The top half of a handheld game, 152×93 mm and 12 mm thick, locates everything inside; 100,000 a year come from moulds without side cores. From the middle of the back, z up, it meets the lower half's lip (0.9 mm inside the outline, top z=7.3); 2 mm case screws at (±67,±32), (31.5,−35), (−31.5,35); a board under z=6.2, screwed at x=±5.75,±28.75, y=±25.5; an M2 insert at (0,29), z=5–9; a 64×45 mm display facing z=9.8, with a seal 8 mm wide standing 0.8 mm out from the middle of its −x end; a 62×41.6×1 mm pane pressed with 5 N; and 0.3 mm films. Caps rise from z=8.9 over 0.8 mm mats pinned at (55.4,17.6), (55.4,−7.5) and (±17.25,−32.1): 8.8 mm arrows at (55.4,26.6) and (55.4,8.6), a 10.8 mm round at (55.4,−22.7), all at x=55.4 repeated half a turn round, and five 3.8×7 mm keys 11.5 mm apart on y=−32.1, closing at z=12.3, the first two guarded against bags.

Nearly every part hangs from this one, so it is a single ABS injection moulding, parted at the rim, with all bosses, pegs and fences pointing down the pull.

Walls are 1.8 mm. Film recesses 0.4 mm deep leave 1.4 mm of top, less over the button seats, and keep the films' edges below the surface. The pane lies in a rebate 1 mm deeper, on a 0.8 mm ledge that also stops the glass. A fence about 1 mm thick holds the glass with 0.2 mm of play, and ties join it to the board's bosses.

Those bosses end at z=6.2, so the board seats on plastic and not on the display. Screw bosses are 4.2 mm across, with pilots narrowing to 1.55 mm. Pegs pinch the mats by 0.1 mm, and their pins run on into the board's holes.

The ends slope by 2.5°, so level seats are sunk inside for the button flanges. Cap holes have 0.2 mm of play a side. Collars round the first two keys rise to z=12.8, 0.5 mm above where those keys close. Collars that end at z=12.3 leave no margin: a flat thing pressed on them in a bag meets the collar just as the key closes. The keys still stand 0.4 mm proud at rest, and a fingertip has to push them 0.5 mm below the rim. Two cross grooves and rows of edge notches mark the outside.

The part in FreeCAD (millimetres):

```python
"""Upper shell."""

from math import copysign, cos, radians, sin, tan
import FreeCAD as App
import Part
from FreeCAD import Vector

LENGTH, WIDTH, HEIGHT, CORNER_R, EDGE_R = 152, 93, 12, 5, 0.3
GROOVE_X, GROOVE_W = 38.5, 0.6  # cross grooves between the centre and the ends
TAPER, SLOPE = 6, 2.5  # degrees by which the ends narrow and fall
SHOULDER_W, SHOULDER_R, SHOULDER_ARC = 6.5, 20, 25  # the top rolls off toward the long edges
SKIRT_Z = 6.5
BAND_DRAFT = 5
DRAFT = 1
NOTCHES, NOTCH_PITCH, NOTCH_W, NOTCH_Y, NOTCH_Z, NOTCH_DEPTH, NOTCH_R = 13, 4.25, 2.1, 41.6, 8.2, 0.35, 0.5
WALL = 1.8
TOP_WALL = 1.8
LIP_INSET, LIP_Z = 0.9, 7.3  # the lower shell's lip seats in a rebate
PLAY = 0.2  # a side, round what slides or is laid in
RECESS = 0.4
FILM_R = 0.8
CENTRE_L, CENTRE_W = 72, 78.6
PANEL_FROM, PANEL_TO, PANEL_BORDER = 3.8, 32, 7  # down the slope from the groove
WINDOW_L, WINDOW_W = 56, 35.6  # cut out of the dark film over a clear pane, since nothing is printed
PANE_T, PANE_LAP, OPENING_LAP = 1, 3, 1  # the pane guards the glass, and is bonded to a ledge beyond the window
BUTTON_X = 55.4
FIRE_Y = -22.7
FIRE_D = 10.8
PAIR_Y = 17.6
PAIR_PITCH = 18
ARROW_W, ARROW_BACK, ARROW_TIP, ARROW_ANGLE = 8.8, 5.2, 7, 40  # back and tip from the dome's axis
KEYS, START_KEYS, KEY_PITCH, KEY_Y, KEY_W, KEY_L = 5, 2, 11.5, -32.1, 3.8, 7
KEY_TOP, COLLAR_W, COLLAR_GUARD = 13.2, 0.7, 0.5  # the start keys are as high as the others, and close COLLAR_GUARD below their collars' rims
CAP_R, CAP_EDGE = 0.7, 0.3
STROKE, SEAT_Z, CAP_WALL, CORE_R = 0.9, 8.9, 1.1, 0.5  # SEAT_Z: the caps' underside, where the domes bear
FLANGE, FLANGE_T = 1, 0.9  # a button's flange is 1.9 clear of the mat, so that it closes when pressed at its rim
BOARD_T = 1
BOARD_Z = 5.2
MAT_T = 0.8
MAT_PINCH = 0.1
PEG_D = 2.6
PIN_D = 1.6
END_PEG_YS, KEY_PEG_X = (PAIR_Y, -7.5), 1.5 * KEY_PITCH
GLASS_L = 64
GLASS_W = 45
GLASS_Z = 9.8
SEAL_GAP = 12
CASE_SCREW = 6
BOARD_SCREW = 5
PILOT_D = 1.55
BOSS_D = 4.2
TIP_ROOM = 0.5
HEAD_Z, BOSS_Z, TIE_W = 2, 3.3, 3.4
CORNER_SCREW, SIDE_SCREW, DOOR_SCREW, BOARD_SCREW_Y = (67, 32), (31.5, -35), (0, 29), 25.5
INSERT_D = 3
INSERT_Z = 5
INSERT_BOSS_D = 6
BOARD_TOP = BOARD_Z + BOARD_T
CEILING = HEIGHT - TOP_WALL
COLLAR_TOP = KEY_TOP - STROKE + COLLAR_GUARD
TIE_Y = (GLASS_W / 2 + CAP_WALL + BOARD_SCREW_Y) / 2
KEY_XS = [(i - KEYS // 2) * KEY_PITCH for i in range(KEYS)]
ARROWS = [(PAIR_Y + PAIR_PITCH / 2, 0), (PAIR_Y - PAIR_PITCH / 2, 180)]
PEGS = [(s * BUTTON_X, s * y) for s in (1, -1) for y in END_PEG_YS] + [(s * KEY_PEG_X, KEY_Y) for s in (1, -1)]
BOARD_SCREWS = [(i * KEY_PITCH, t * BOARD_SCREW_Y) for i in (-2.5, -0.5, 0.5, 2.5) for t in (1, -1)]  # four along each long side of the display
SIDE_SCREWS = [(s * SIDE_SCREW[0], s * SIDE_SCREW[1]) for s in (1, -1)]
CASE_SCREWS = [(s * CORNER_SCREW[0], t * CORNER_SCREW[1]) for s in (1, -1) for t in (1, -1)] + SIDE_SCREWS


def turned(x, y, turn):
    return App.Placement(Vector(x, y, 0), App.Rotation(Vector(0, 0, 1), turn))


ENDS = [turned(0, 0, 180), turned(0, 0, 0)]  # left player, right player


def half_width(x):
    return WIDTH / 2 - max(abs(x) - GROOVE_X, 0) * tan(radians(TAPER))


def rounded(corners, radii):
    """Closed outline with a radius for each corner; 0 leaves it sharp."""
    points = [Vector(x, y, 0) for x, y in corners]
    bends = []
    for i, (point, r) in enumerate(zip(points, radii)):
        back = (points[i - 1] - point).normalize()
        ahead = (points[(i + 1) % len(points)] - point).normalize()
        half = back.getAngle(ahead) / 2
        reach = r / tan(half)
        middle = point + (back + ahead).normalize() * (r / sin(half) - r)
        bends.append((point + back * reach, middle, point + ahead * reach))
    edges = []
    for i, (start, middle, end) in enumerate(bends):
        edges.append(Part.LineSegment(bends[i - 1][2], start).toShape())
        if radii[i]:
            edges.append(Part.Arc(start, middle, end).toShape())
    return Part.Wire(edges)


def oblong(length, width, r):
    """Outline of a rounded rectangle."""
    return rounded([(s * length / 2, t * width / 2) for s, t in ((-1, -1), (1, -1), (1, 1), (-1, 1))], [r] * 4)


def arrow(grow=0):
    """Outline of an arrow button, grown all round."""
    half, back, tip = ARROW_W / 2 + grow, ARROW_BACK + grow, ARROW_TIP + grow / cos(radians(ARROW_ANGLE))
    side = tip - half * tan(radians(ARROW_ANGLE))
    corners = [(-half, -back), (half, -back), (half, side), (0, tip), (-half, side)]
    return rounded(corners, [max(CAP_R + grow, CORE_R)] * 5)


def key(grow=0):
    return oblong(KEY_W + 2 * grow, KEY_L + 2 * grow, max(CAP_R + grow, CORE_R))


def fire(grow=0):
    return Part.Wire([Part.Circle(Vector(0, 0, 0), Vector(0, 0, 1), FIRE_D / 2 + grow).toShape()])


def panel(grow=0):
    """Outline of an end overlay; its long edges follow the taper of the case."""
    ends = (PANEL_FROM - grow, PANEL_TO + grow)
    border = PANEL_BORDER - grow / cos(radians(TAPER))
    corners = [(u, s * (half_width(GROOVE_X + u) - border)) for s in (-1, 1) for u in ends[::-s]]
    return rounded(corners, [FILM_R + grow] * 4)


def centre(grow=0):
    """Outline of the centre overlay."""
    return oblong(CENTRE_L + 2 * grow, CENTRE_W + 2 * grow, FILM_R + grow)


def fence(grow=0):
    """Outline of the fence round the display."""
    margin = PLAY + CAP_WALL + grow
    return oblong(GLASS_L + 2 * margin, GLASS_W + 2 * margin, CAP_WALL + grow)


def glass(grow=0):
    """Outline of the display's room, with the gap for its seal."""
    glass_x, glass_y = GLASS_L / 2 + PLAY + grow, GLASS_W / 2 + PLAY + grow
    gap_x, gap_y = GLASS_L / 2 + 2 * CAP_WALL + grow, SEAL_GAP / 2 + grow
    return rounded([
        (-glass_x, -glass_y), (glass_x, -glass_y), (glass_x, glass_y), (-glass_x, glass_y),
        (-glass_x, gap_y), (-gap_x, gap_y), (-gap_x, -gap_y), (-glass_x, -gap_y),
    ], [0] * 8)


def tie(grow=0):
    return oblong(TIE_W + 2 * grow, 2 * (BOARD_SCREW_Y - TIE_Y + grow), 0)


def plan(grow=0):
    """The outline of the case."""
    end, knee = LENGTH / 2 + grow, GROOVE_X + grow * tan(radians(TAPER / 2))
    end_y, knee_y = half_width(end) + grow / cos(radians(TAPER)), WIDTH / 2 + grow
    side = [(-end, end_y), (-knee, knee_y), (knee, knee_y), (end, end_y)]
    corners = [(x, s * y) for s in (-1, 1) for x, y in side[::-s]]
    return rounded(corners, [CORNER_R + grow, 0, 0, CORNER_R + grow] * 2)


BUTTONS = [
    (face, end * place)
    for end in ENDS
    for face, place in [(arrow, turned(BUTTON_X, y, turn)) for y, turn in ARROWS] + [(fire, turned(BUTTON_X, FIRE_Y, 0))]
]


def prism(outline, z, height):
    """An outline extruded from z."""
    return Part.Face(outline).extrude(Vector(0, 0, height)).translated(Vector(0, 0, z))


def drafted(face, grow, z0, z1, draft=DRAFT):
    """An outline, grown all round at z0, narrowing to z1 with draft."""
    outlines = [face(grow - abs(z - z0) * tan(radians(draft))).translated(Vector(0, 0, z)) for z in (z0, z1)]
    return Part.makeLoft(outlines, True, True)


def placed(shape, place):
    shape = shape.copy()
    shape.Placement = place * shape.Placement
    return shape


def spread(tool, places):
    """The tool at each of the places."""
    return [tool.translated(Vector(x, y, 0)) for x, y in places]


def roof(drop=0):
    """All that lies under the top of the case, with the top set down."""
    sections = []
    for x in (-LENGTH / 2 - 1, -GROOVE_X, GROOVE_X, LENGTH / 2 + 1):
        z = HEIGHT - drop - (abs(x) - GROOVE_X) * tan(radians(SLOPE))
        y = half_width(x) - SHOULDER_W
        (mid_y, mid_z), (end_y, end_z) = [
            (y + SHOULDER_R * sin(radians(a)), z - SHOULDER_R * (1 - cos(radians(a)))) for a in (SHOULDER_ARC / 2, SHOULDER_ARC)
        ]
        left, right = Vector(x, -y, z), Vector(x, y, z)
        left_end, right_end = Vector(x, -end_y, end_z), Vector(x, end_y, end_z)
        left_foot, right_foot = Vector(x, -end_y, 0), Vector(x, end_y, 0)
        sections.append(Part.Wire([
            Part.LineSegment(left, right).toShape(),
            Part.Arc(right, Vector(x, mid_y, mid_z), right_end).toShape(),
            Part.LineSegment(right_end, right_foot).toShape(),
            Part.LineSegment(right_foot, left_foot).toShape(),
            Part.LineSegment(left_foot, left_end).toShape(),
            Part.Arc(left_end, Vector(x, -mid_y, mid_z), left).toShape(),
        ]))
    return Part.makeLoft(sections, True, True)


def hull(inset=0, drop=0):
    """The upper shell as a solid, with its sides set in and its top set down."""
    return roof(drop).common(drafted(plan, -inset, SKIRT_Z, HEIGHT + 1)).removeSplitter()


# The upper shell before it is hollowed
core = hull(NOTCH_DEPTH, NOTCH_DEPTH)
notch = Part.makeBox(NOTCH_W, SHOULDER_W, HEIGHT, Vector(-NOTCH_W / 2, 0, NOTCH_Z))
notch = notch.makeFillet(NOTCH_R, [edge for edge in notch.Edges if edge.BoundBox.YLength > 1])
notches = Part.makeCompound(spread(notch, [
    ((i - NOTCHES // 2) * NOTCH_PITCH, y) for i in range(NOTCHES) for y in (NOTCH_Y, -NOTCH_Y - SHOULDER_W)
])).cut(core)
groove = Part.makeBox(GROOVE_W, WIDTH + 2, HEIGHT + 1, Vector(-GROOVE_W / 2, -WIDTH / 2 - 1, 0))
grooves = Part.makeCompound(spread(groove, [(-GROOVE_X, 0), (GROOVE_X, 0)])).cut(core)

shell = hull().cut(grooves)
rim = [  # between the grooves and round the ends
    edge
    for face in shell.Faces if face.BoundBox.ZMin < LIP_Z
    for edge in face.Edges
    if edge.BoundBox.ZMin > LIP_Z and abs(abs(edge.CenterOfMass.x) - GROOVE_X) > GROOVE_W
]
shell = shell.makeFillet(EDGE_R, rim).cut(notches)
# Recesses for the overlays, rebate for the pane
end_recess = (
    drafted(panel, PLAY, 0, -RECESS, BAND_DRAFT)
    .rotated(Vector(0, 0, 0), Vector(0, 1, 0), SLOPE)
    .translated(Vector(GROOVE_X, 0, HEIGHT))
)
shell = (
    shell.cut(drafted(centre, PLAY, HEIGHT, HEIGHT - RECESS, BAND_DRAFT))
    .cut(end_recess)
    .cut(end_recess.rotated(Vector(0, 0, 0), Vector(0, 0, 1), 180))
    .cut(prism(oblong(WINDOW_L + 2 * (PANE_LAP + PLAY), WINDOW_W + 2 * (PANE_LAP + PLAY), FILM_R + PLAY), HEIGHT - RECESS, -PANE_T))
)
# Collars that guard the start keys
collar = drafted(key, PLAY + COLLAR_W, HEIGHT - RECESS, COLLAR_TOP)
collar = collar.makeFillet(CAP_EDGE, [edge for edge in collar.Edges if edge.BoundBox.ZMin > COLLAR_TOP - 0.01])
shell = shell.multiFuse(spread(collar, [(x, KEY_Y) for x in KEY_XS[:START_KEYS]]))

# All that stands in the hollow
inside = drafted(fence, 0, HEIGHT, BOARD_TOP + PLAY, DRAFT / 2)  # fence round the display
inside = inside.cut(drafted(glass, 0, BOARD_TOP, GLASS_Z, DRAFT / 2))
posts = spread(  # ties from the fence to the board's bosses
    drafted(tie, 0, BOARD_TOP + PLAY, HEIGHT + PLAY, -DRAFT), [(x, copysign(TIE_Y, y)) for x, y in BOARD_SCREWS]
)
for places, d, z in ((CASE_SCREWS, BOSS_D, BOSS_Z), (BOARD_SCREWS, BOSS_D, BOARD_TOP), ([DOOR_SCREW], INSERT_BOSS_D, INSERT_Z),
                     (PEGS, PEG_D, BOARD_TOP + MAT_T - MAT_PINCH), (PEGS, PIN_D, BOARD_Z + PLAY)):
    boss = Part.makeCone(d / 2, d / 2 + (HEIGHT - z) * tan(radians(DRAFT)), HEIGHT - z, Vector(0, 0, z))
    posts += spread(boss, places)
inside = inside.multiFuse(posts).removeSplitter()
inside = inside.common(roof(TOP_WALL - PLAY))  # ends within the top wall, below the pane

room = hull(WALL, TOP_WALL).fuse(drafted(plan, PLAY - LIP_INSET, SKIRT_Z, LIP_Z))
for face, place in BUTTONS:  # level seats for the buttons' flanges
    room = room.fuse(placed(prism(face(FLANGE + 2 * PLAY), SEAT_Z, FLANGE_T), place))

shell = shell.cut(room).fuse(inside)
# Guides for the caps, opening for the display
for face, place in BUTTONS:
    shell = shell.cut(placed(drafted(face, PLAY, SEAT_Z, HEIGHT), place))
shell = shell.cut(spread(drafted(key, PLAY, CEILING, KEY_TOP), [(x, KEY_Y) for x in KEY_XS]))
shell = shell.cut(prism(oblong(WINDOW_L + 2 * OPENING_LAP, WINDOW_W + 2 * OPENING_LAP, FILM_R), GLASS_Z, HEIGHT - GLASS_Z))
# Pilot holes, and the hole for the insert
shell = shell.cut(Part.makeCylinder(INSERT_D / 2, CEILING, Vector(*DOOR_SCREW, 0)))
for places, z in ((CASE_SCREWS, HEAD_Z + CASE_SCREW), (BOARD_SCREWS, BOARD_Z + BOARD_SCREW)):
    pilot = Part.makeCone(PILOT_D / 2 + (z + TIP_ROOM) * tan(radians(DRAFT / 2)), PILOT_D / 2, z + TIP_ROOM)
    shell = shell.cut(spread(pilot, places))

result = shell.removeSplitter()
Part.show(result)
```
